An indoor robot vehicle has an open slot, 35 mm high, all round its body so that safety scanners can look out. The main cable bundle has to cross this slot at the vehicle's centre, hidden and protected from knocks. It runs in a rubber sleeve 56 mm across, which passes 56 mm holes in a 2 mm steel lid below the slot and in a 4 mm steel floor above it. Taking the lid's top face as zero, the underside of the floor is at 35 mm. The floor and all above it rest on four other posts and must go on resting on them; the lid is a painted weldment, and the floor is lifted off for service. One is needed per vehicle, 100 a year.

The job is a guard and not a support, so a plain length of steel tube is enough. It is S235, sawn to length, because it is welded to the steel lid and painted with it.

The bore is 56 mm, the same as the holes, so the rubber sleeve runs straight through with no edge to catch on. A 2 mm wall makes the outside 60 mm; it resists knocks and welds well to a 2 mm lid.

The length is 34 mm in a 35 mm slot. The 1 mm left at the top keeps the floor's weight on its four posts, even with some weld distortion. It also lets the floor lift off freely. The sleeve bridges the gap, so no cable is exposed there.

The model, in CadQuery:

```python
"""Cable post. Heights are from the ground under the vehicle; the lid's top face, the brief's zero, is at z = 237."""

import cadquery as cq

SKIN = 2
SLOT_Z = 237
BAND_Z = 272
HARNESS_D = 56  # the cable way up the middle

bore = HARNESS_D
d = HARNESS_D + 2 * SKIN
z0 = SLOT_Z
z1 = BAND_Z - 1

result = (
    cq.Workplane("XY", origin=(0, 0, z0))
    .circle(d / 2)
    .circle(bore / 2)
    .extrude(z1 - z0)
)
```
